The turret of a small indoor robot turns on two ball bearings in one fixed bore. Something has to keep their outer rings apart.

1. The bore is 32 mm across. Both bearings are 20 x 32 x 7 mm, and the facing sides of their outer rings are 18 mm apart.
2. Each outer ring has a flat face from 28.2 to 32 mm diameter. Inside that lies a shield, which must not be touched.
3. A turning sleeve of 23.5 mm diameter passes through the middle. It is 18 mm long too, and a nut clamps the bearings' inner rings against its ends.
4. Up to the turret's whole weight, 18 N, goes from the upper outer ring to the lower one through this part.
5. It must go in and come out by hand.
6. Five are needed a year.

The load is tiny, so fit, length and squareness decide this part. It is a plain ring turned from aluminium 6061 bar and faced to its 18 mm length in a collet, which keeps the ends parallel and the bearings square. Its length must match the turning sleeve's within 0.02 mm, by micrometer: with a ring much longer than the sleeve, the nut would squeeze the balls between their rings, and the turret would turn stiffly.

The outside is 31.9 mm, 0.1 mm under the bore, so the ring slides in by hand. The inside is 28.5 mm. That keeps it off the shields, which end at 28.2 mm, and leaves 2.5 mm all round the turning sleeve. The wall is 1.7 mm.

All four edges have a 0.3 mm chamfer, so that no burr gets between ring and bearing. The end faces that remain run from 29.1 to 31.3 mm, about 104 mm², and 18 N on them is under 0.2 MPa.

The model, in CadQuery:

```python
"""Outer spacer."""

import cadquery as cq

PAN_BEARING = (20, 32, 7, 23.8)  # ISO 15 size 6804
PAN_SEAT_DEPTH = 32


def ring(outside, inside, height, edge=0.0):
    piece = cq.Workplane("XY").circle(outside / 2).circle(inside / 2).extrude(height)
    if edge:
        piece = piece.edges("%CIRCLE").chamfer(edge)
    return piece


OUTER_SPACER = (PAN_BEARING[1] - 0.1, PAN_BEARING[1] - 3.5, PAN_SEAT_DEPTH - 2 * PAN_BEARING[2])

result = ring(*OUTER_SPACER, 0.3)
```
